A forklift's mast hangs by a trunnion at each side from a 20 mm support plate. The plate is slotted from the front to let the trunnion in. A cap outside carries the trunnion's bush. This part goes between cap and plate, to strengthen the slotted area.

Positions (u, v) in mm from the trunnion's axis; u runs along the slot, away from its mouth, and rises 17° toward the rear.
- Trunnion: 40 in diameter. With the cap off, the mast must leave along −u while this part stays in place.
- Cap: 76 along u by 94 along v, with four M10 bolts at (±24, ±33) and two 10 mm dowels at (0, ±36), all going on into the support, which can take more M10 threads around them.
- Load from cap to support: 11.5 kN, down and forward.
- The lifting carriage passes 65 ahead of the axis, measured level.
- 300 a year.

The slot leaves the support with two open jaws just where the cap pulls on it. A 10 mm plate of S235 makes them half as thick again, 30 mm in place of 20, and gives the dowels more length to bear on.

For the mast to leave with the plate in place, it has the same 42 mm slot, which clears the trunnion by about a millimetre each side. The trunnion never touches it; the load comes through bolts and dowels.

Four M10 bolts of its own hold the plate when the cap is off. They sit outside the cap, at (−24, ±58), (72, 58) and (30, −58), so their heads clear its edge. That sets the outline: 144 mm across, longer at the top than below. Its front edge is 39 mm from the axis, and the foremost corner still clears the carriage.

It is laser cut. Bolt holes are 11 mm. The dowel holes are cut undersize, reamed at assembly in line with those of support and cap, and opened here to 10.02 mm for a close slip fit: two dowels 72 mm apart leave no room for a laser's error in spacing. Paint under a clamped joint creeps, so both faces are masked.

The model, in CadQuery:

```python
"""Doubler. X runs to the truck's rear and Y up; the trunnion's axis is at (-40, 750)."""

import cadquery as cq

SIDES = (-1, 1)
CLEAR = {3: 3.4, 4: 4.5, 5: 5.5, 6: 6.6, 8: 9, 10: 11, 12: 13.5, 16: 17.5, 20: 22}


def corners(dx, dy, centre=(0, 0)):
    return [(centre[0] + a * dx, centre[1] + b * dy) for a in SIDES for b in SIDES]


MAST_Y = -40
TRUNNION_Z = 750
TRUNNION_D = 40
CAP_LEAN = 17
DOUBLER = 10
CAP_BOLTS, DOUBLER_BOLTS = corners(24, 33), [(72, 58), (-24, 58), (-24, -58), (30, -58)]
CAP_DOWELS = [(0, s * 36) for s in SIDES]
CAP_DOWEL = 10

SLOT_R = TRUNNION_D / 2 + 1

plate = (
    cq.Workplane("XY", origin=(MAST_Y, TRUNNION_Z, 0))
    .transformed(rotate=(0, 0, CAP_LEAN))
    .polyline([(-39, -72), (50, -72), (88, 30), (88, 72), (-39, 72)])
    .close()
    .extrude(DOUBLER)
    .edges("|Z")
    .fillet(12)
    # trunnion slot
    .moveTo(-90, -SLOT_R)
    .lineTo(0, -SLOT_R)
    .threePointArc((SLOT_R, 0), (0, SLOT_R))
    .lineTo(-90, SLOT_R)
    .close()
    .cutBlind(DOUBLER)
    # bolts and dowels
    .pushPoints(CAP_BOLTS + DOUBLER_BOLTS)
    .circle(CLEAR[10] / 2)
    .cutBlind(DOUBLER)
    .pushPoints(CAP_DOWELS)
    .circle((CAP_DOWEL + 0.02) / 2)
    .cutBlind(DOUBLER)
)

result = plate
```
